A crank at a robot's shoulder moves the forearm's tail through this piece. Datum: the crank's pin axis, x toward the tail, z from the crank's face; mm.

- Crank end: a 60 mm pin carries a pair of taper roller bearings, 95 outside, with a lip seal, between z 6 and 69.
- Tail end: at x 1,220 the piece holds a 60 mm pin, drawn in by an M16 screw. The face under the tail's bearings is at z 70.
- The crank is 550 long and gives 6,550 N m, 16,400 at peak. Crank and rod come as close as 17° to one line.
- Obstacle: at one end of travel the arm's hub, radius 184, is centred at x 523, y 170. It fills the rod's own plane, and a heel on it reaches y -85 near x 430.
- Free space on the -y side: 300.
- Dust; constant reversing load.
- 400 a year.

At 17° the crank pushes with 6,550 / (0.55 x sin 17°) = 40.7 kN. The hub reaches y -14, across the pin line, so a straight rod can't pass. I bow it toward -y; its inner edge then runs at about y -126, 41 mm clear of the hub's heel.

The bow turns the push into bending: 40.7 kN x 0.182 m = 7,400 N m. An I section carries that: at its weakest place 111 mm deep and 52 mm wide, with 18 mm flanges and a 14 mm web. Its modulus is about 82,700 mm³, so the stress is 90 MPa, plus 14 from the push itself. Ductile iron bears this under reversing load and casts readily into a curved I. Peak torque brings 260 MPa, and the 70 mm between the bearings' planes at its two ends adds sideways bending, still to be tested, so the grade must yield well above that.

One end is a bearing eye with seal seat, cap threads and grease port. The other is a socket 40 mm deep for the pin. Both are cut in one set-up, so their axes stay parallel.

CAD program (build123d, mm):

```python
"""Drive rod. x and y are the brief's; the crank's face lies at z = -88 here, so add 88 to get the brief's z."""

import functools
import math
from types import SimpleNamespace as Sizes
from build123d import *

def polar(radius, angle):
    return radius * math.cos(math.radians(angle)), radius * math.sin(math.radians(angle))


def circle_of(diameter, count, start=0.0):
    return [polar(diameter / 2, start + 360 * k / count) for k in range(count)]


LOWER_ARM = 1220
DRAFT, STOCK, LEAD_IN = 1.5, 3, 1  # castings: draft angle, machining stock, chamfer at each seat
EDGE_BREAK = 0.4
PITCH = {3: 0.5, 4: 0.7, 5: 0.8, 6: 1, 8: 1.25, 10: 1.5, 12: 1.75, 16: 2, 20: 2.5}
TAP_DRILL = {3: 2.5, 4: 3.3, 5: 4.2, 6: 5, 8: 6.8, 10: 8.5, 12: 10.2, 16: 14, 20: 17.5}
TIGHT = 0.04
SEAL_LIP, SEAL_GAP = 2, 3  # every lip seal is pressed home on a shoulder: its least thickness, and its play round the shaft
PIVOT_GAP = 6  # between two links
SHIM = 0.5  # under the caps of each fork; chosen from 0.3 to 0.8 at assembly, it sets the preload


def pivot(**given):
    """Two taper roller bearings and a lip seal. Heights are from the face of the link that holds the pin or shaft."""
    p = Sizes(**given)
    p.throat = p.ring + SEAL_GAP
    p.cone = PIVOT_GAP + SEAL_LIP + p.seal_width + LEAD_IN  # back of the first cone, and the seal ring's length
    p.middle = p.cone + p.width  # back of the first cup
    p.shoulder = p.middle - p.cup
    p.end = p.middle + p.spacer + p.width  # back of the second cone
    p.top = p.end + 2  # cap face of an eye with both bearings
    p.spigot = p.top - p.end + p.width - p.cup
    p.ear = p.middle + p.spigot - SHIM  # cap face of a fork's ear with one bearing
    p.cap_holes = circle_of(p.cap_circle, p.cap_screws, 180 / p.cap_screws)
    return p


MEDIUM = pivot(name="32012", bore=60, outside=95, width=23, cup=17.5, spacer=6, small_face=67, cup_back=87, cage=91, cage_room=4, grams=590, ring=70, seal=85, seal_width=8,
               cap=134, cap_circle=115, cap_screws=6, cap_screw=6, boss=74, socket=40, host=66, draw_screw=(16, 110), sink=30, nut=(80, 14), nut_ring=6, way=42, fork=66,
               set_screw=(55, 35, 110))
GREASED = Sizes(rear=(-90, 63), front=(-90, 57), rod=(170, 76), tail=(60, 73.5), horn=(150, 62), plate=(-135, 125), elbow=(0, 105), wrist=(90, 74))
CRANK_Z = -88
ROD_Z = CRANK_Z + 70
ROD_OUTLINE = [(0, 0, MEDIUM.boss + 2), (250, 58, 300), (790, 202, 440), (LOWER_ARM, 0, 62), (800, 273, -400), (300, 105, -230)]
ROD_POCKETS = [[(54, -111, 26), (250, 58, 282), (520, -205, 16), (520, -160, 16), (300, 105, -248)],
               [(572, -160, 16), (572, -205, 16), (790, 202, 422), (1125, -62, 22), (800, 273, -418)]]
ROD = Sizes(half=26, web=14)
TOOLING = Sizes(d=6.6, turret=[(40, -240), (120, -255), (-22, 225), (46, 225), (300, 140), (470, 100), (465, -150)],
                table=[(170, 125), (182, 150), (245, 234), (275, 236), (545, 215), (520, 232), (172, -130), (195, -162), *[(x, z) for x in (665, 695, 725) for z in (-35, 35)]],
                crank=[(-158, 0), (0, 158), (0, -158), (250, -50), (400, -55)], arm=[*[polar(157, a) for a in (100, 180, 260)], (1085, -35), (1085, 65)],
                rod=[(150, -178), (400, -185), (700, -185), (1000, -135)], forearm=[(-1190, -40), (-700, 55), (-120, 125), (110, 125), (330, 145)],
                plate=[(-370, 165), (-170, 70), (190, 85), (360, 185)], rear=[(x, 0) for x in (150, 480, 800, 1070)], front=[(x, 0) for x in (130, 480, 820, 1160)],
                wrist=[(-125, 45), (-235, 14), (-320, 14), (-448, 160)])
FLIP = Rot(180, 0, 0)


def at(x=0.0, y=0.0, z=0.0, turn=0.0):
    return Pos(x, y, z) * Rot(0, 0, turn)


def spots(points, z=0.0, frame=Location(), flip=False):
    return [frame * at(x, y, z) * (FLIP if flip else Location()) for x, y in points]


def belt(wheels, inset=0.0):
    """The face inside a belt that runs anticlockwise round circles (x, y, radius)."""
    wheels = [(Vector(x, y), radius - inset) for x, y, radius in wheels]
    if len(wheels) == 1:
        return Face(Wire.make_circle(wheels[0][1], Plane(wheels[0][0])))
    spans = []
    for (a, p), (b, q) in zip(wheels, wheels[1:] + wheels[:1]):
        heading = math.atan2((b - a).Y, (b - a).X) + math.asin((p - q) / (b - a).length)
        out = Vector(math.sin(heading), -math.cos(heading))
        spans.append((a + out * p, b + out * q))
    edges = []
    for (start, end), (following, _) in zip(spans, spans[1:] + spans[:1]):
        edges += [Edge.make_line(start, end), Edge.make_tangent_arc(end, end - start, following)]
    face = Face(Wire(edges))
    return face if face.normal_at().Z > 0 else -face


def slab(wheels, parting, *ends, edge=0.0):
    """A cast body, widest at the parting, that tapers to each of its ends and has rounded edges there."""
    halves = []
    for end in ends:
        half = Solid.extrude_taper(belt(wheels), (0, 0, abs(end - parting)), DRAFT)
        if edge:
            half = half.fillet(edge, half.faces().sort_by(Axis.Z)[-1].edges())
        halves.append((half if end > parting else half.mirror(Plane.XY)).translate((0, 0, parting)))
    return halves[0].fuse(*halves[1:]) if halves[1:] else halves[0]


def boss(x, y, radius, parting, *ends, edge=0.0):
    return slab([(x, y, radius)], parting, *ends, edge=edge)


def blend(casting, radius, which=Select.NEW):
    """Foundry fillets in the hollow corners that the last feature made, or in all."""
    part, sides, hollow = casting.part, {}, []
    middles = [edge @ 0.5 for edge in casting.edges(which)]
    for face in part.faces():
        for edge in face.edges():
            sides.setdefault(edge, []).append(face)
    for edge, faces in sides.items():
        if len(faces) == 2 and edge @ 0.5 in middles:
            a, b = (face.normal_at(edge @ 0.5) for face in faces)
            hollow += [edge] * (a.dot(b) < 0.9 and part.is_inside(edge @ 0.5 + (a - b).normalized() * 0.2))
    fillet(hollow, radius)


def lands(part, place):
    """The flat faces that lie at a place, with its Z out of them."""
    plane = Plane(place)
    return [face for face in part.faces().filter_by(GeomType.PLANE)
            if face.normal_at().dot(plane.z_dir) > 0.9999 and abs(plane.to_local_coords(face.center()).Z) < 0.01]


def rim_at(part, place):
    """The outline of the round boss that is faced at a place."""
    return min((face.outer_wire() for face in lands(part, place)), key=lambda wire: (wire.bounding_box().center() - place.position).length)


def break_rims(piece, places):
    for place in places:
        rim, c = rim_at(piece.part, place).edge(), EDGE_BREAK
        corners = (rim.radius - 2 * c, 0, c), (rim.radius + c, 0, c), (rim.radius + c, 0, -2 * c)
        add(Plane(rim.arc_center, z_dir=Plane(place).z_dir) * Solid.revolve(Face(Wire.make_polygon(corners)), 360, Axis.Z), mode=Mode.SUBTRACT)


def window(wheels, parting, reach):
    """Cuts a cast opening, narrowest at the parting."""
    grown = [(x, y, radius + reach * math.tan(math.radians(DRAFT))) for x, y, radius in wheels]
    add([slab(grown, parting + way * reach, parting) for way in (1, -1)], mode=Mode.SUBTRACT)


def cut_round(places, *corners):
    """Cuts a stepped hole (diameter, depth) down from each place."""
    outline = [(0, 0, -corners[0][1]), *[(d / 2, 0, -depth) for d, depth in corners if d], (0, 0, -corners[-1][1])]
    with Locations(*places):
        add(Solid.revolve(Face(Wire.make_polygon(outline)), 360, Axis.Z), mode=Mode.SUBTRACT)


def drilled(places, d, depth):
    cut_round(places, (d, 0), (d, depth))


def faced(places, d):
    cut_round(places, (d, -2 * STOCK), (d, 0))


def tapped(places, d, depth):
    """A blind thread, with the tap drill three pitches deeper."""
    cut_round(places, (d, 0), (d, depth), (TAP_DRILL[d], depth), (TAP_DRILL[d], depth + 3 * PITCH[d]))


def bored(place, *steps):
    """A seat with a lead-in; each step is a diameter and the depth at which it ends, and a third number gives it a lead-in of its own."""
    corners, depth = [], 0
    for d, end, *lead in ((*steps[0], LEAD_IN), *steps[1:]):
        corners += [*([(d + 2 * lead[0], depth), (d, depth + lead[0])] if lead else [(d, depth)]), (d, end)]
        depth = end
    cut_round([place], *corners)


def radial(heading, radius, z=0.0):
    """A place on a round face, with its Z outward."""
    return at(z=z, turn=heading) * at(radius) * Rot(0, 90, 0)


def port(place, thread, depth):
    """A grease way with a thread of 1 mm pitch at its mouth."""
    cut_round([place], (thread, -1), (thread, 11), (thread - 1, 11), (thread - 1, depth), (0, depth + 0.3 * (thread - 1)))


def nipple_place(place, p, spot, ear=False):
    """Grease enters an eye through the outer spacer, and an ear between seal and bearing."""
    return place * radial(*spot, p.cone + 3 if ear else p.middle + p.spacer / 2)


def seal_steps(p, face):
    return (p.cage, face - p.cone), (p.seal, face - PIVOT_GAP - SEAL_LIP, LEAD_IN), (p.throat, face)


def eye_faces(place, p):
    """The cap's face and the back of an eye."""
    return [place * at(z=p.top), place * at(z=PIVOT_GAP) * FLIP]


def bearing_seat(place, p, nipple):
    """Both faces, cup seat, seal seat, cap screws and grease way of an eye; place lies on the other link's face."""
    faced(eye_faces(place, p), 2 * p.boss)
    bored(place * at(z=p.top), (p.outside - TIGHT, p.top - p.shoulder), *seal_steps(p, p.top))
    tapped(spots(p.cap_holes, p.top, place), p.cap_screw, 13)
    port(nipple_place(place, p, nipple), 6, nipple[1] - p.cage / 2 + 1)


def pin_seat(place, p):
    """The socket of an overhung pin, and the thread of the screw that draws it in."""
    bored(place, (p.bore, p.socket))
    drilled([place], p.draw_screw[0], p.host + STOCK)


def tooling_holes(places):
    cut_round(places, (TOOLING.d, -400), (TOOLING.d, 400))


def pin_boss(x, y, radius, p, face, parting, *back):
    """The cast boss of a pin's socket, hollowed to the machining stock."""
    add(boss(x, y, radius, parting, face + STOCK, *back))
    add(boss(x, y, p.bore / 2 - STOCK, face + STOCK + 1, max(face - p.socket + STOCK, parting + STOCK)), mode=Mode.SUBTRACT)


def cored(x, y, finished, parting, reach):
    """The cast hole under a bore."""
    window([(x, y, finished / 2 - STOCK - reach * math.tan(math.radians(DRAFT)))], parting, reach)


def eye(x, y, p, face, parting):
    """The cast boss of a bearing eye that stands on another link's face."""
    add(boss(x, y, p.boss - 3, parting, face + p.top + STOCK, face + PIVOT_GAP - STOCK))
    cored(x, y, p.throat, parting, p.top)


ROD_PARTING = CRANK_Z + (PIVOT_GAP + MEDIUM.top) / 2


@functools.cache
def cast_drive_rod():
    z = ROD_PARTING
    with BuildPart() as rod:
        add(slab(ROD_OUTLINE, z, z + ROD.half, z - ROD.half, edge=3))
        add([slab(pocket, z + way * (ROD.half + 1), z + way * ROD.web / 2, edge=7) for pocket in ROD_POCKETS for way in (1, -1)], mode=Mode.SUBTRACT)
        pin_boss(LOWER_ARM, 0, 55, MEDIUM, ROD_Z, z, ROD_Z - MEDIUM.host)
        eye(0, 0, MEDIUM, CRANK_Z, z)
        blend(rod, 4, Select.ALL)
    return rod.part


with BuildPart() as rod:
    add(cast_drive_rod())
    tooling_holes(spots(TOOLING.rod))
    bearing_seat(at(z=CRANK_Z), MEDIUM, GREASED.rod)
    faced([at(LOWER_ARM, 0, ROD_Z)], 120)
    pin_seat(at(LOWER_ARM, 0, ROD_Z), MEDIUM)
    break_rims(rod, [*eye_faces(at(z=CRANK_Z), MEDIUM), at(LOWER_ARM, 0, ROD_Z)])

result = rod.part
```
